- The upper jaw of a portable spot welder rocks through 10 degrees on this pin at every weld.
- Datum: the gun's middle plane, which the pin crosses at right angles.
- The jaw's brass hub has an 8 mm reamed bore and is 64.8 mm long, centred, with a 1 mm shim at each end.
- The aluminium head carries the pin in two 8 mm reamed holes. Its walls are 3.5 mm thick, with outer faces about 74.3 mm apart. Both open into recesses, so there is access from either side.
- The worst load is 2.7 kN across the pin, shared by the two walls.
- The pin is put in from the side once the jaw is in the head, must not wander out, and must come out again for repair.
- Greased at assembly; dust and spatter outside.
- Yearly need: 3,000.

The thick hub keeps the pin straight, so it bends only in the short gap between hub and wall. Half the load, 1,350 N, acts over about 3 mm there: 4.1 N·m on 49 mm³, or 83 MPa. Shear is 27 MPa.

Strength is therefore not critical, but the surface has to last. I use 42CrMo4, turned, hardened, ground and zinc plated. At 7.94 mm it has 0.06 mm of play in the reamed holes, enough for grease and for sliding it in by hand.

A standard 8 mm circlip at each end keeps it in place and comes off for repair. The grooves are 7.6 mm in diameter and 0.9 mm wide, and start 37.5 mm from the middle. That leaves the clips about 0.35 mm clear of each wall, so they don't rub. The pin is 84 mm long, and its 0.5 mm end chamfers lead it through shims and hub.

The model, in OpenSCAD:

```openscad
// Rocker pin.

$fn = 96;

PIN_D = 8;
PIN_PLAY = 0.06;
// DIN 471: groove diameter, ring thickness
CLIP_GROOVE = 7.6;
CLIP_THICK = 0.8;
RECESS_Y = 37.5;
CHAMFER = 0.5;
eps = 0.01;

ROCKER_CLIP_Y = RECESS_Y;

// [groove diameter, z, width] of the groove at each end
function clip_grooves(groove, thick, inner) = [
    [groove, -inner - thick - 0.1, thick + 0.1],
    [groove, inner, thick + 0.1]
];

module pin(d, start, end, grooves) {
    shaft_d = d - PIN_PLAY;
    difference() {
        translate([0, 0, start])
            hull() {
                cylinder(d = shaft_d - 2 * CHAMFER, h = end - start);
                translate([0, 0, CHAMFER])
                    cylinder(d = shaft_d, h = end - start - 2 * CHAMFER);
            }
        for (g = grooves)
            translate([0, 0, g[1]])
                ring(d, g[0], g[2]);
    }
}

module ring(outside, bore, length) {
    difference() {
        cylinder(d = outside, h = length);
        translate([0, 0, -eps])
            cylinder(d = bore, h = length + 2 * eps);
    }
}

pin(PIN_D, -42, 42, clip_grooves(CLIP_GROOVE, CLIP_THICK, ROCKER_CLIP_Y));
```
